- The carrier from which a 350 g laser scanner hangs head down in a mobile robot. Its scan must be levelled after assembly, by up to 2° in pitch and 1° in roll, from above.
- Datum: the scanner's vertical axis.
- Scanner: body 60 mm square, four M3 threads on a 44 mm square in its base. A socket block of 24 × 16 mm, 14 mm high, rises from the middle of the base.
- Supports: two steel lugs, 50 mm long fore and aft, reaching 16 mm inward from ribs whose inner faces are 100 mm each side. Each has one M4 thread on the cross line, 91 mm from the axis. Their tops lie 2 mm below the scanner's base.
- Dry interior with driving vibration.
- 200 a year.

Levelling decides this piece; the weight hardly matters. It is a flat plate of 5052 aluminium, 198 × 56 × 4 mm, with 1 mm of room to each rib.

Four M4 jack screws stand on the lugs, 91 mm to each side and 20 mm before and behind the cross line. Between each pair, one screw through a 4.5 mm hole draws the plate down onto them. That locks the setting against vibration. For 2° of pitch a jack moves 20 × tan 2° = 0.7 mm, and for 1° of roll 91 × tan 1° = 1.6 mm, each inside the 2 mm gap. For both at once, all four jacks first raise the plate a little.

The 4 mm thickness gives the jack screws almost six turns of thread.

A 32 mm hole in the middle lets the socket block through, whose diagonal is 29 mm. The scanner's four holes are 3.4 mm. They are drilled after laser cutting because they place the scanner; the jack holes are tapped.

The model, in CadQuery:

```python
"""Lidar plate. Stands on four M4 jack screws; a screw between each pair draws it down."""

import cadquery as cq

LIDAR_Y = -332
LIDAR_BODY = 60
RIB_X = 100
LUG_HOLE = 9
JACK_Y = 20
TRAY = (194, 170)
LIDAR_HOLES = 44
LIDAR_PLATE_T = 4
SIDES = (1, -1)


def grid(size, at=(0, 0)):
    """The four corners of a hole pattern."""
    return [(at[0] + a * size[0] / 2, at[1] + b * size[1] / 2) for a in SIDES for b in SIDES]


LIDAR_SCREWS = [(s * (RIB_X - LUG_HOLE), LIDAR_Y) for s in SIDES]
JACKS = grid((2 * (RIB_X - LUG_HOLE), 2 * JACK_Y))
size = (TRAY[0] + 4, LIDAR_BODY - 4)
thickness = LIDAR_PLATE_T
holes = [([(x, 0) for x, _ in LIDAR_SCREWS], 4.5), (JACKS, 4), (grid((LIDAR_HOLES, LIDAR_HOLES)), 3.4), ([(0, 0)], 32)]
corner = 6

plate = (
    cq.Workplane("XY")
    .box(*size, thickness, centered=(True, True, False))
    .edges("|Z")
    .fillet(corner)
)
for places, d in holes:
    plate = plate.faces(">Z").workplane(origin=(0, 0, 0)).pushPoints(places).hole(d)

result = plate
```
